Between a robot's tool flange and its electric gripper, a spacer is needed to which the cable sleeve can be strapped.

- Datum: the tool flange's face, z outward.
- Flange to ISO 9409-1-50-4-M6: 63 mm outside, 31.5 mm pilot bore 6 mm deep, four M6 threads on a 50 mm circle from 45°, and a 6 mm dowel at 0° that stands 6 mm out.
- Gripper: round foot 63 mm across, with a 24 mm spigot 3 mm long. Its four M4 screws lie on a radius of 26 mm at 75, 105, 255 and 285°, and reach up to 8 mm into this part.
- A 14 mm strap, centred at z = 20, holds a 20 mm sleeve that ends at z = 34. The leads need at least 10 mm more before the wider gripper begins.
- 3 kg in all at the flange, this part included; 36 N m peak about the axis.
- Needed: 80 a year.

The sleeve sets the length. It ends at 34 mm and its leads need 10 mm to turn outward, so I make the spacer 48 mm long. Its plain 63 mm outside gives the strap a smooth seat.

It is turned from 6061 bar, then drilled from both ends and anodised. A 4 mm spigot centres it in the flange, and its 24 mm bore centres the gripper. It weighs about 0.3 kg, a tenth of the payload.

M6 screws through the full length would be long and springy. Instead, 10.5 mm holes run down to a floor 8 mm thick, where ordinary short screws clamp. At peak torque each holds 36 / (4 x 0.025) = 360 N by friction, besides the dowel. These deep holes leave only 1.25 mm to the outside, but the load passes through the rest of the section.

The gripper's M4 threads are 11 mm deep and lie between the deep holes.

The model, in CadQuery:

```python
"""Gripper adapter."""

import cadquery as cq

DOWEL_D = 6
ISO_D, ISO_PILOT, ISO_CIRCLE, ISO_M = 63, 31.5, 50, 6  # ISO 9409-1-50-4-M6
ADAPTER_L, ADAPTER_SEAT, ADAPTER_BORE, GRIP_SCREW_R, GRIP_SCREW_TURNS = 48, 8, 24, 26, (75, 105, 255, 285)
THREADS = {2.5: (0.45, 2.7, 4.5), 3: (0.5, 3.4, 5.5), 4: (0.7, 4.5, 7), 5: (0.8, 5.5, 8.5), 6: (1, 6.6, 10), 8: (1.25, 9, 13), 10: (1.5, 11, 16), 12: (1.75, 13.5, 18)}
EDGE = 0.4  # lead-in on turned edges


def pilot_depth(m, depth):
    return depth + 3 * THREADS[m][0]


def blind_tap(m, depth):
    """A thread of that depth, with the tap drill's run and point under it."""
    core, floor = (m - THREADS[m][0]) / 2, -pilot_depth(m, depth)
    return (
        cq.Workplane("XZ")
        .polyline([(0, floor - 0.6 * core), (core, floor), (core, -depth), (m / 2, -depth), (m / 2, 0), (0, 0)])
        .close()
        .revolve(360, (0, 0), (0, 1))
    )


# From the tool flange's face; ISO 9409-1-50-4-M6.
adapter = (
    cq.Workplane("XY")
    .circle(ISO_D / 2)
    .extrude(ADAPTER_L)
    .edges("%CIRCLE")
    .chamfer(EDGE)
    .faces("<Z")
    .workplane()
    .circle(ISO_PILOT / 2 - 0.015)
    .extrude(4)
    .faces("<Z")
    .edges()
    .chamfer(EDGE)
    .faces(">Z")
    .workplane()
    .hole(ADAPTER_BORE)
    .edges("%CIRCLE")
    .edges(cq.selectors.RadiusNthSelector(0))
    .chamfer(EDGE)
)

adapter = (
    adapter.faces(">Z")
    .workplane(origin=(0, 0, ADAPTER_L))
    .polarArray(ISO_CIRCLE / 2, 45, 360, 4)
    .cboreHole(THREADS[ISO_M][1], 10.5, ADAPTER_L - ADAPTER_SEAT)
)

dowel_hole = cq.Workplane("XY").center(ISO_CIRCLE / 2, 0).circle((DOWEL_D + 0.02) / 2).extrude(7)
adapter = adapter.cut(dowel_hole)

grip_screw = blind_tap(4, 11).translate((GRIP_SCREW_R, 0, ADAPTER_L))
for turn in GRIP_SCREW_TURNS:
    adapter = adapter.cut(grip_screw.rotate((0, 0, 0), (0, 0, 1), turn))

result = adapter
```
